- Carries a xenon arc lamp upright, with a small mirror behind it, on a metal slide.
- Datum: lamp axis; x toward the mirror, y toward the slide, z 0 on the slide's top face.
- Slide: 35 wide in x, top face from y 20 to 46. Two M3 screws at (0,27) and (0,37).
- Lamp: a 12 mm long M4 stud points down through the shelf. A 0.9 mm washer, a 0.8 mm cable ring and a 3.2 mm nut hold it.
- Mirror bracket: two M3 screws at x 37, y ±6, through 3.4 mm holes in the bracket. It must shift by 0.7 mm each way in x for focusing.
- The lamp's 7.5 A must not stray into the slide. The lamp's foot may reach about 200 °C.
- Tightening the upper lamp nut can push 10 N sideways, 120 mm above the shelf.
- One per instrument, 1,000 a year.

Heat and insulation together rule out metal and most plastics. Steatite meets both, and can be pressed to shape and fired, provided that every feature runs straight through.

The shelf is therefore a flat L, 5 mm thick throughout. A 20 mm wide arm reaches back over the slide, and a 24 mm wide one carries the mirror. All upright edges, including the inner corner, have a 3 mm radius, since a sharp corner would start a crack.

The 10 N push gives 1,200 N mm, which the arm carries back to its first screw hole. Over 16.4 × 5² / 6 = 68 mm³ that is 18 MPa, low for steatite in bending. Washer, ring, nut and shelf take 9.9 mm of the 12 mm stud.

Fired pieces vary by about 1%, or 0.4 mm over the 37 mm to the mirror screws. The M3 holes are 3.6 mm, and the mirror has slots of the same width, 1.5 mm longer. In these an M3 screw can shift by 0.75 + 0.3 = 1.05 mm each way, and the bracket's 3.4 mm holes add 0.2 mm. Less the 0.4 mm from firing, 0.85 mm is left, enough for focusing.

The part in OpenSCAD (millimetres):

```openscad
// Lamp shelf, drawn where it stands in the instrument: the lamp axis is at LAMP, not at the origin.
// x points toward the mirror, but the slide lies toward -y; z 0 is the slide's top face.

$fn = 96;

eps = 0.01;
SIDES = [-1, 1];
CLEAR_4 = 4.5;  // clearance hole, M4

LAMP = [412, -49];
MIRROR_T = 3;
FOOT_HOLES = [for (s = SIDES) [9, s * 6]];
SHELF_T = 5;
SHELF_SCREWS = [for (y = [-86, -76]) [LAMP[0], y]];
SHELF_SCREW_D = 3.6;
REFLECTOR = [LAMP[0] + 25 + MIRROR_T, LAMP[1]];  // it rides with the lamp, and is focused in slots
REFLECTOR_SET = 1.5;
SLOT_W = 3.6;
CORNER_R = 3;

module outline() {
    // rounds the outer corners and the inner one alike
    offset(r = -CORNER_R) offset(r = 2 * CORNER_R) offset(delta = -CORNER_R)
        union() {
            translate([LAMP[0] - 10, -91]) square([20, LAMP[1] + 91]);
            translate([LAMP[0] - 10, LAMP[1] - 12]) square([54, 24]);
        }
}

module holes(points, d, depth) {
    for (p = points)
        translate([p[0], p[1], -eps]) cylinder(d = d, h = depth + 2 * eps);
}

module slot(length, d, depth) {
    hull()
        holes([for (s = SIDES) [s * length / 2, 0]], d, depth);
}

difference() {
    linear_extrude(SHELF_T) outline();
    holes(SHELF_SCREWS, SHELF_SCREW_D, SHELF_T);
    holes([LAMP], CLEAR_4, SHELF_T);
    for (p = FOOT_HOLES)
        translate(REFLECTOR + p) slot(REFLECTOR_SET, SLOT_W, SHELF_T);
}
```
